The blade steers an underwater vehicle behind its propeller, at up to 1 m/s and 35° each way. Heights count from the lower bearing's flange, on which the blade rests; the horn above is at 171 mm.

A vertical 10 mm stainless stock comes in from above after the blade is in place. It has a keyway 3 mm wide on its starboard side, with a floor 3.5 mm from the axis, open at the lower end and running up to 167. There is an M4 thread across the stock at 85, entered from starboard. The propeller's spinner ends 40 mm ahead of the stock's axis. Nothing limits the blade aft.

A wave can load the stock with up to 9 N m before the drive slips. Expect seawater and sun. Two a year are enough.

A symmetrical foil steers equally both ways. Its chord is 122 mm and its height 169.5 mm, which leaves 1.5 mm under the horn. The stock stands 32 mm behind the nose, about a quarter of the chord, so at small angles the water's force acts near the axis and the drive has little to do. The nose clears the spinner by 8 mm.

PA12, powder-printed and painted, forms foil, bore and key in one piece. It weighs about as much as water, so the blade hardly affects trim. The foil is 20.6 mm thick at most, leaving nearly 5 mm of nylon on each side of the 10.5 mm bore. The trailing edge is 2 mm thick.

A key 2.5 mm wide runs 161.5 mm up the bore. At 9 N m its flank carries about 2,100 N on 152 mm², the screw's hole left out, or 14 MPa; a short key would be crushed. One countersunk M4 screw holds the blade on the stock.

Powder printing needs 0.25 mm of play on each side of the key in its keyway. Left open, this play would let the blade turn 3° either way before the key bears, and until then the screw would take a wave's 9 N m: about 1,200 N some 4 mm out from its thread, or 1,600 MPa in bending. So bore and key stay unpainted and are bedded on the bench in filled epoxy on the stock, with stock and screw waxed, the screw in place and the open port end of its thread stopped with wax, so that the stock still draws out. The screw's countersunk head centres the blade while the epoxy sets. What squeezes out is wiped off flush, as the foot rests on the bearing's flange. Afterwards the wax is washed off stock, thread and screw, so that thread lock holds the screw. A new blade or stock is bedded afresh.

The model, in build123d:

```python
"""Rudder. Its foot, on the lower bearing's flange, is at z = 0; x points aft and y to starboard.
SKEG_Z, HORN_Z, RUDDER_SCREW_Z and RUDDER_Z count from the floor under the vehicle, 109 below the foot."""

import math
from collections import namedtuple
from build123d import *

SKEG_Z = 108
HORN_Z = 280
RUDDER_LEAD = 32
RUDDER_CHORD = 122
RUDDER_T = 20
STOCK_D = 10
RUDDER_SCREW_Z = 194
KEY_W, KEY_FLOOR, KEY_START, PRINT_PLAY = 3, 3.5, 4, 0.25  # the blade's key runs in a keyway of the stock; filled epoxy takes up the play
PORT = (0, -1, 0)
UP = (0, 0, 1)
ON_BASE = (Align.CENTER, Align.CENTER, Align.MIN)
CLEAR = {3: 3.4, 4: 4.5, 5: 5.5, 6: 6.6, 8: 9}
SINK = {3: 6.9, 4: 9.2, 5: 11.6}  # for ISO 10642 heads
Bore = namedtuple("Bore", "at along d depth tap pitch tap_depth sink ream flat", defaults=(0, 0, 0, 0, 0, False))


def cos(degrees):
    return math.cos(math.radians(degrees))


def tan(degrees):
    return math.tan(math.radians(degrees))


def facing(at, z, x=None):
    """The place at a point whose z axis points along z."""
    return Plane(at, x_dir=x or ((0, 1, 0) if abs(Vector(z).X) > 0.9 else (1, 0, 0)), z_dir=z).location


def clear(at, along, m, depth, sunk=False):
    return Bore(at, along, CLEAR[m], depth, sink=SINK[m] if sunk else 0)


def drill(holes):
    """Cuts drilled, tapped, reamed and countersunk holes in the part that is being built."""
    tools = []
    for h in holes:
        r, wide = h.d / 2, (h.tap or h.ream or h.d) / 2
        lead = 0 if h.flat else 0.5
        mouth = [(h.sink / 2 + lead, -lead), (wide, h.sink / 2 - wide)] if h.sink else [(wide, -lead)]
        step = h.tap_depth or h.depth - 0.5
        rest = [(wide, step), (r, step)] if wide > r and step < h.depth else []
        points = [(0, -lead), *mouth, *rest, (r if rest else wide, h.depth), (0, h.depth + (0 if h.flat else r / tan(59)))]
        tools.append(Solid.revolve(Face(Wire.make_polygon([(a, 0, b) for a, b in points])), 360, Axis.Z).moved(facing(h.at, h.along)))
    add(tools, mode=Mode.SUBTRACT)


def both_sides(half):
    """Corners of the starboard half, followed by their images to port."""
    return [*half, *((c[0], -c[1], *c[2:]) for c in reversed(half) if c[1])]


def steps(a, b, count):
    return [a + (b - a) * k / count for k in range(count + 1)]


RUDDER_Z = (SKEG_Z + 1, HORN_Z - 1.5)


def foil(lead, chord, thick, edge):
    """A NACA four-digit section with a blunt trailing edge, its nose at -lead."""
    spots = [(1 - cos(a)) / 2 for a in steps(0, 180, 12)]
    half = [(chord * t - lead, 5 * thick * (0.2969 * t ** 0.5 - 0.126 * t - 0.3516 * t ** 2 + 0.2843 * t ** 3 - 0.1036 * t ** 4) + edge / 2 * t) for t in spots]
    with BuildSketch() as section:
        with BuildLine():
            skin = Spline(*both_sides(half[::-1]))
            Line(skin @ 1, skin @ 0)
        make_face()
    return section.sketch.face()


with BuildPart() as rudder:
    extrude(foil(RUDDER_LEAD, RUDDER_CHORD, RUDDER_T, 2), RUDDER_Z[1] - RUDDER_Z[0], dir=UP)
    Cylinder(STOCK_D / 2 + PRINT_PLAY, RUDDER_Z[1] - RUDDER_Z[0], align=ON_BASE, mode=Mode.SUBTRACT)
    with Locations((0, KEY_FLOOR + 0.3, 0)):
        Box(KEY_W - 2 * PRINT_PLAY, KEY_W, RUDDER_Z[1] - RUDDER_Z[0] - 2 * KEY_START, align=(Align.CENTER, Align.MIN, Align.MIN))
    drill([clear((0, RUDDER_T / 2 + 0.2, RUDDER_SCREW_Z - RUDDER_Z[0]), PORT, 4, 8, sunk=True)])

result = rudder.part
```
